- A bracket carrying a small gear motor is screwed flat against the back of a frame bar. The motor's pinion runs in a bore of the bar, 20 mm from this peg, and the peg keeps the two lined up.
- Bracket: 10 mm thick, with a 10 mm through hole.
- Bar: 8 mm thick, with a 10 mm through hole on the same axis.
- The bracket's front face may be recessed round the hole, up to 14 mm across and 3 mm deep.
- The peg must not work out at either end, and neither outer face has room for a head.
- Side load where the two plates meet: about 45 N if the screws slip.
- It goes in before the bar is laid on. Five are needed yearly.

The screws have clearance and can't place the bracket, so the peg has to. It is 9.8 mm in diameter, 0.2 mm under the holes, and 18 mm long, flush with both plates.

With no room for a head outside, I put the stop in the middle: a collar 13 mm across and 1 mm thick that lies in the bracket's recess and is shut in by the bar. It can then leave neither way, and needs no glue.

It is printed solid in PLA, standing on end. A collar with a flat underside would need support, so a 45° cone 1.6 mm high leads up to it. The shear then runs between the layers, but 45 N on 75 mm² is only 0.6 MPa. Chamfers of 0.8 mm help both ends find their holes.

CAD program (build123d, mm):

```python
"""Locating peg. A dowel that lines the motor up with the pinion's bore. Its collar lies shut in between bracket and frame bar."""

from build123d import *

LEAD_IN = 0.4  # chamfer on bores, pins and edges
SLIP = 0.2  # play of a pilot
FRAME_T = 8
FRAME_HOLE_D = 10
BRACKET_T = 10
PEG_COLLAR_D, PEG_COLLAR_T = 13, 1
ON_BED = (Align.CENTER, Align.CENTER, Align.MIN)
HANGING = (Align.CENTER, Align.CENTER, Align.MAX)


def level(part, z):
    """The edges of a part that lie flat at height z."""
    return [edge for edge in part.edges() if abs((box := edge.bounding_box()).min.Z - z) + abs(box.max.Z - z) < 1e-3]


with BuildPart() as peg:
    Cylinder((FRAME_HOLE_D - SLIP) / 2, BRACKET_T + FRAME_T, align=ON_BED)
    chamfer(level(peg, 0) + level(peg, BRACKET_T + FRAME_T), 2 * LEAD_IN)
    with Locations((0, 0, BRACKET_T - PEG_COLLAR_T)):
        Cylinder(PEG_COLLAR_D / 2, PEG_COLLAR_T, align=ON_BED)
        Cone((FRAME_HOLE_D - SLIP) / 2, PEG_COLLAR_D / 2, (PEG_COLLAR_D - FRAME_HOLE_D + SLIP) / 2, align=HANGING)

result = peg.part
```
